- Pivoting foot of a drone's antenna mast, which folds 75° toward +x for transport.
- Datum: the pivot, on the mast's axis; y toward the post, z up the mast, mm.
- The post's face is at y 10. A screw with a 5 mm shoulder crosses the post and enters the foot with 6 mm of M4 thread.
- A 5 mm lock pin reaches 3.7 mm past that face, 11.5 mm from the pivot and 37.5° from straight down toward -x. It must hold the mast up and folded.
- A fixed lug at x 11.1, below z -8.4, stops the upright foot with its side and the folded foot with its top.
- The base's floor is at z -22.
- A clamp sleeve with a 16.3 mm bore sits at z 17; the mast tube starts at z 35. A 3 mm spring pin along y at z 26 keeps the heading.
- Two 2 mm leads pass up the middle.
- Load: 20 N at the mast's top, z 232.
- 40 a year, used in rain.

The foot is round but for a few cuts, so it is turned from 6061 bar, then milled and anodised. The body is 22 mm across, which leaves 0.1 mm to the lug. It ends 16 mm below the pivot; its rounded lower corner swings at 18.3 mm and clears the floor.

A flat at y 10 bears on the post. The M4 thread has 7 mm of metal before it meets the 6 mm cable bore, so the screw's end stays clear of the leads.

Folding pulls the leads round the foot's lower corner and bends them 90° over the bore's lower mouth. A sharp mouth can cut them, so the mouth is rounded to 4 mm and the lower corner to 3 mm. The foot's straight side still reaches 4.6 mm below the lug's top, and stops there. Folding draws out about 14 mm of lead; 20 mm of slack below the base is asked of the wiring's designer.

Two open notches, 6 mm wide and 4.5 mm deep, take the lock pin in the two positions. They are set slightly beyond 37.5° either side, so that the pin lies against the inner flank while the lug holds the other way. A 20 N pull gives 4.6 N m, or 400 N at the pin. The foot's round side, a groove and the pin's 0.5 mm chamfer leave 2.5 mm of the pin's length to bear: about 32 MPa on the notch, which 6061 carries easily.

Above, a 15.9 mm spigot, 18 mm long, fills the sleeve with a bond gap and takes the heading pin.

The part in build123d (millimetres):

```python
"""Mast foot. The origin is the pivot."""

from math import cos, degrees, radians, sin
from build123d import *

PIN_D = 3
LOCK_D = 5
STOP_PLAY = 0.1  # the mast's stops lie so far past the place where the lock pin drops in
MAST_PIVOT_Z = 195
MAST_TUBE_Z = (230, 392)
MAST_FOLD = 75
MAST_FOOT_D, MAST_FOOT_Z, MAST_FLAT, MAST_BORE, MAST_SPIGOT_D, MAST_RINGS = 22, (179, 212), 10, 6, 15.9, (184, 190, 200, 206)
MAST_RING = (1.5, 0.5)  # width and depth of the grooves
MAST_MOUTH_R, MAST_CORNER_R = 4, 3  # the leads bend over the bore's mouth and the lower corner when the mast folds
MAST_LOCK_R, MAST_NOTCH_W, MAST_NOTCH_DEPTH = 11.5, 6, 4.5  # a plunger in the post locks the mast upright, and folded above the propellers
FOOT_PIN_Z = 221
Y = Vector(0, 1, 0)
STANDING = (Align.CENTER, Align.CENTER, Align.MIN)
CUT = Mode.SUBTRACT


def both(points):
    """Points on the +x side, and their mirror images."""
    return [(side * x, *rest) for x, *rest in points for side in (-1, 1)]


def polygon(points, plane=Plane.XY, inset=0):
    with BuildSketch(plane) as sketch:
        with BuildLine():
            Polyline(*points, close=True)
        make_face()
        if inset:
            offset(amount=-inset, kind=Kind.INTERSECTION)
    return sketch.sketch


def across(y):
    """The plane square to the y axis at y, with x and z as its axes."""
    return Plane.XZ.offset(-y)


def rods(points, way, d, length, mode=Mode.ADD):
    """Round bosses, or with CUT holes, from each point along way."""
    with Locations(*[Plane(p, z_dir=way) for p in points]):
        Cylinder(d / 2, length, align=STANDING, mode=mode)


def block(xs, ys, zs, mode=Mode.ADD):
    with Locations(tuple(sum(span) / 2 for span in (xs, ys, zs))):
        Box(*(abs(b - a) for a, b in (xs, ys, zs)), mode=mode)


def turned(profile, mode=Mode.ADD):
    """A body of revolution about z from (radius, z) points."""
    revolve(polygon(profile, Plane.XZ), Axis.Z, mode=mode)


NOTCH_ANGLE = MAST_FOLD / 2 + degrees(((MAST_NOTCH_W - LOCK_D) / 2 - STOP_PLAY) / MAST_LOCK_R)  # the pin lies by the notch's inner flank, the lug holds the other way
MAST_NOTCHES = both([(MAST_LOCK_R * sin(radians(NOTCH_ANGLE)), -MAST_LOCK_R * cos(radians(NOTCH_ANGLE)))])

low, high, top = (z - MAST_PIVOT_Z for z in (*MAST_FOOT_Z, MAST_TUBE_Z[0]))
r, spigot = MAST_FOOT_D / 2, MAST_SPIGOT_D / 2
with BuildPart() as part:
    with BuildSketch(Plane.XZ):
        add(polygon([(MAST_BORE / 2, low), (r, low), (r, high), (spigot, high), (spigot, top - 0.5), (spigot - 0.5, top), (MAST_BORE / 2, top)]))
        for x, radius in ((MAST_BORE / 2, MAST_MOUTH_R), (r, MAST_CORNER_R)):
            fillet(vertices().sort_by_distance((x, low))[0], radius)
    revolve(axis=Axis.Z)
    width, depth = MAST_RING
    for z in (ring - MAST_PIVOT_Z for ring in MAST_RINGS):
        turned([(r - depth, z), (r, z), (r, z + width), (r - depth, z + width)], CUT)
    block((-r, r), (MAST_FLAT, r), (low, high), CUT)
    rods([(0, 0, 0)], Y, 4, r, CUT)
    with BuildSketch(across(MAST_FLAT)):
        for x, z in MAST_NOTCHES:
            SlotCenterPoint((2 * x, z), (x, z), MAST_NOTCH_W)
    extrude(amount=MAST_NOTCH_DEPTH, mode=CUT)
    rods([(0, 0, FOOT_PIN_Z - MAST_PIVOT_Z)], Y, PIN_D, r, CUT)

result = part.part
```
